- Holds the motor of one throwing wheel in a dog ball launcher and forms half of the wheel's housing. Need: 100,000 a year.
- Datum: wheel centre; z along its axis, away from the motor; x away from the ball; mm. In use z points up, 25° off upright.
- Wheel: radius 31.3, width 25, 5,800 rpm. Toward the motor it is hollow inside radius 19, apart from a 7 mm hub.
- Motor: 27.7 across, face at z −16.3, bush 10 across and 2 high, two M2.5 threads at x ±8.
- Ball duct: flat face at x −19, with screw bosses at y ±25, z −22.5, and a drain, 8 by 5, at the housing's lowest corner.
- Wheel cover: meets at z 0, with round spigots, 5 across and 1 high, at (−11, ±38.4).
- The squeezed ball puts 29 N on the motor's bush, in +x. Motor torque peaks at 35 mN m.
- Saliva comes in with the ball and must not reach the motor.

The wheel throws wet off its rim, right above an open motor bush. A round dam, 5 mm high, therefore surrounds the bush and the motor's screws. It reaches 3 mm up into the hollow wheel, so water on the floor of the housing stays outside it.

The housing is a cup of 33.3 mm inner radius with a 1.8 mm wall, which leaves the wheel at least 1.8 mm all round, since the wall is drafted, and 2 mm below. It is open toward the ball.

The 29 N enters through the bush, which sits in a 10.1 mm hole. Five ribs under the floor and a collar round the can, 3 mm high, stiffen that seat. The floor is 1.5 mm thick under the screw heads.

Two lugs, 2.4 mm thick, screw to the duct's face. Two bosses, 10 mm deep, take the cover's spigots and screws.

ABS is stiff enough for these loads, and at this number one injection mould with a slide for the lugs' face pays.

CAD program (CadQuery, mm):

```python
"""Motor bracket."""

from math import cos, radians, sin, tan
import cadquery as cq

THIN = 1.8  # inner housings
RIB = 1.2
DRAFT = 1  # degrees
RIB_DRAFT = 0.6  # degrees
BOSS, PILOT, CLEAR = 6.2, 2.3, 3.3  # for 2.9 mm tapping screws
GRIP = 7  # a tapping screw's length in its boss
WHEEL_X = 50  # from the ball's path to the wheel's axis
DAM_R, DAM_TOP = 11.5, -9.5  # the dam round the motor's bush and screws reaches up into the wheel
MOTOR_BOSS_D = 10
MOTOR_SCREW_X = 8
MOTOR_SEAT_T = 1.5
POD_R, POD_HALF, POD_FACE = 33.3, 14.5, 31  # inside of the wheel housing, and its face on the ball duct, counted from the ball's path
POD_OUT = POD_HALF + THIN
POD_SCREWS = [(-11, -38.4), (-11, 38.4)]
SPIGOT_H = 1
LUG_UP = 22.5
LUG_T = 2.4
BRACKET_LUG_Y = 25


def post(d, z0, z1, draft=DRAFT):
    """A round boss or hole, d across at z0, that narrows toward z1."""
    if not draft:
        return cq.Workplane("XY", origin=(0, 0, z0)).circle(d / 2).extrude(z1 - z0)
    long = abs(z1 - z0)
    cone = cq.Solid.makeCone(
        d / 2, d / 2 - long * tan(radians(draft)), long, cq.Vector(0, 0, z0), cq.Vector(0, 0, z1 - z0)
    )
    return cq.Workplane(obj=cone)


def pilot(mouth, end, d=PILOT):
    """The hole for a tapping screw, drafted, and of its nominal size where the thread grips."""
    return post(d + GRIP * d / PILOT * tan(radians(RIB_DRAFT)) / 2, mouth, end, RIB_DRAFT)


def slab(w, h, z0, z1, r=0, draft=DRAFT):
    """A block or pocket, w by h at z0 with corners of radius r, that narrows toward z1."""
    less = abs(z1 - z0) * tan(radians(draft))
    ends = []
    for z, inset in ((z0, 0), (z1, less)):
        end = cq.Sketch().rect(w - 2 * inset, h - 2 * inset)
        if r:
            end = end.vertices().fillet(r - inset).reset()
        ends.append(end.moved(cq.Location(cq.Vector(0, 0, z))))
    return cq.Workplane("XY").placeSketch(*ends).loft(ruled=True)


def rib(a, b, z, high_a, high_b=None, t=RIB):
    """A rib from a to b with its root at z; a negative height hangs."""
    way = (cq.Vector(*b) - cq.Vector(*a)).normalized()
    side, ends = cq.Vector(-way.y, way.x, 0), []
    for at, high in ((a, high_a), (b, high_a if high_b is None else high_b)):
        root, tip = cq.Vector(*at, z), t / 2 - abs(high) * tan(radians(RIB_DRAFT))
        top = root + cq.Vector(0, 0, high)
        ends.append(
            cq.Wire.makePolygon(
                [root - side * (t / 2), root + side * (t / 2), top + side * tip, top - side * tip], close=True
            )
        )
    return cq.Workplane(obj=cq.Solid.makeLoft(ends, True))


def polar(r, angle):
    return r * cos(radians(angle)), r * sin(radians(angle))


def pod_shape(r, z1):
    """Half a wheel housing's outline, round outside and square toward the ball duct, narrowing from the parting to z1."""
    end = r - abs(z1) * tan(radians(DRAFT))
    return (
        cq.Workplane("XY")
        .moveTo(-25, -r)
        .lineTo(0, -r)
        .threePointArc((r, 0), (0, r))
        .lineTo(-25, r)
        .close()
        .workplane(offset=z1)
        .moveTo(-25, -end)
        .lineTo(0, -end)
        .threePointArc((end, 0), (0, end))
        .lineTo(-25, end)
        .close()
        .loft(ruled=True)
    )


def lug_holes(way, lug_y):
    return (
        cq.Workplane("YZ", origin=(POD_FACE - WHEEL_X - 1, 0, 0))
        .pushPoints([(-lug_y, way * LUG_UP), (lug_y, way * LUG_UP)])
        .circle(CLEAR / 2)
        .extrude(LUG_T + 1.5)
    )


def pod_half(way, lug_y, boss_high):
    """What cover and bracket share: the cup, two lugs for the ball duct and two bosses for each other."""
    face = POD_FACE - WHEEL_X
    half = pod_shape(POD_R + THIN, way * POD_OUT)
    for x, y in POD_SCREWS:
        boss = slab(BOSS + 0.4, BOSS + 2.4, 0, way * boss_high, BOSS / 2)
        half = half.union(boss.translate((x, y - 1 if y > 0 else y + 1, 0)))
    for y in (-lug_y, lug_y):
        tip = slab(2 * LUG_T, 8, way * LUG_UP, way * (LUG_UP + 4.2), draft=RIB_DRAFT)
        root = slab(2 * LUG_T, 8, way * LUG_UP, way * POD_HALF, draft=-RIB_DRAFT)
        half = half.union(tip.translate((face, y, 0))).union(root.translate((face, y, 0)))
    beyond = cq.Workplane("XY").box(20, 120, 80).translate((face - 10, 0, 0))
    return half.cut(pod_shape(POD_R, way * POD_HALF)).cut(beyond).cut(lug_holes(way, lug_y))


def make_motor_bracket():
    bracket = pod_half(-1, BRACKET_LUG_Y, 10)

    # collar round the motor's can
    collar = post(31.2, -POD_OUT, -POD_OUT - 3).cut(post(28.4, -POD_OUT, -POD_OUT - 3, -DRAFT))
    bracket = bracket.union(collar)
    for angle in range(-120, 121, 60):
        bracket = bracket.union(rib(polar(15, angle), polar(POD_R, angle), -POD_OUT, -2.8, -1.2))

    # dam that keeps the wet from the motor
    dam = post(2 * (DAM_R + RIB), -POD_HALF, DAM_TOP).cut(post(2 * DAM_R, DAM_TOP, -POD_HALF))
    bracket = bracket.union(dam)

    bracket = bracket.cut(post(MOTOR_BOSS_D + 0.1, -POD_OUT, -POD_HALF, 0))

    # Seats for the cover's spigots and for the heads of the motor's screws.
    for x in (-MOTOR_SCREW_X, MOTOR_SCREW_X):
        bracket = bracket.cut(post(2.8, -POD_OUT, -POD_HALF, 0).translate((x, 0, 0)))
        bracket = bracket.cut(post(5.4, -POD_HALF, MOTOR_SEAT_T - POD_OUT, 10).translate((x, 0, 0)))
    for x, y in POD_SCREWS:
        bracket = bracket.cut(post(5.1, 0, -SPIGOT_H - 0.2, 10).translate((x, y, 0)))
        bracket = bracket.cut(pilot(-10, 0).translate((x, y, 0)))
    return bracket


result = make_motor_bracket()
```
